Job: the rigid pusher that lets a cam force a 250 V contact open, even when the tips stick. There are four in each switch, 48,000 a year.

All distances are from the camshaft's axis, with the contact closed. The cam has two tracks, each 3 high, one above and one below its mid-height. Lobes on both reach 9, but for one of the switch's four, which reaches 8.9. Your part must obey one track only and ignore the other. It should start at 6.6, and the lobe then pushes it out 2.4, or 2.3 from the smaller one.

It slides in a guide 3.3 wide and 8.2 high, centred on the cam's mid-height. A wall at 22.3 should stop it after 2.7. The contact bridge is a brass strip 1.2 thick, lying across the guide from 13.6 to 14.8. Inside your part it is 5.3 high, from the edge where it drops in to 1.35 past mid-height, and a notch in the strip leaves the rest free. It must float a little, and it drops in from one edge of your part during assembly. Worst push: 12 N. The cam's shaft is metal and unearthed. The same piece should serve either track.

A rigid link that also insulates suggests glass-filled nylon, in the flame-retardant grade, moulded. At 3 mm thick and 7.9 mm high it has 0.15 mm of play on every side in its guide.

The nose covers only one side of mid-height, starting 0.9 mm from it. The rest of the front is cut back 3 mm, to 9.6 mm from the axis, where the other track's lobe passes 0.6 mm clear. Turned over, the same piece rides on the other track. The nose is rounded at 1.4 mm radius, so it slides onto the lobe's flank without an edge.

A slot 1.4 mm wide takes the bridge with 0.1 mm of float each way. It opens at one edge and leaves a 2.6 mm web at the other, so the bridge drops in. Opening force goes from the nose into the slot's near wall, with no spring between. The length of 13 mm puts the tail 2.7 mm from the end wall.

CAD program (build123d, mm):

```python
"""Follower. Its nose is set to one side: turned over, it rides on the cam's other track.

x starts at the front of the nose, 6.6 from the camshaft's axis, and points away from the shaft; y is the height from the cam's mid-height.
"""

from build123d import *

PLAY, SLIDING_PLAY, LEAD_IN = 0.1, 0.15, 0.3  # a side in the bridge's slot; a side in the guide; chamfer at the slot's mouth and the corners of that edge
DECK_PITCH = 10
DECK_FLOOR = 1.8
CAM_BASE_R = 6
CAM_LOBE_R = 9
CAM_GAP = 0.6  # follower to cam when closed, for tolerances and wear of the tips
FOLLOWER_T, FOLLOWER_L, FOLLOWER_STEP, FOLLOWER_WEB = 3, 13, 0.9, 2.6
STRIP_T = 1.2
LEG_X = 10.8
TIP_H = 0.8
ROOM_H = DECK_PITCH - DECK_FLOOR
SLIDING_H = ROOM_H - 2 * SLIDING_PLAY
NOSE_X = CAM_BASE_R + CAM_GAP
BRIDGE_X = LEG_X + STRIP_T + 2 * TIP_H

shoulder, half = CAM_LOBE_R + CAM_GAP - NOSE_X, SLIDING_H / 2
with BuildPart() as follower:
    with BuildSketch():
        Polygon((0, half), (0, FOLLOWER_STEP), (shoulder, FOLLOWER_STEP), (shoulder, -half), (FOLLOWER_L, -half), (FOLLOWER_L, half), align=None)
        with Locations((BRIDGE_X + STRIP_T / 2 - NOSE_X, -FOLLOWER_WEB)):
            Rectangle(STRIP_T + 2 * PLAY, SLIDING_H, mode=Mode.SUBTRACT)
    extrude(amount=FOLLOWER_T / 2, both=True)
    fillet(follower.edges().filter_by(Axis.Y).group_by(Axis.X)[0], FOLLOWER_T / 2 - PLAY)
    chamfer(follower.edges().filter_by(Axis.Z).group_by(Axis.Y)[0], LEAD_IN)

result = follower.part
```
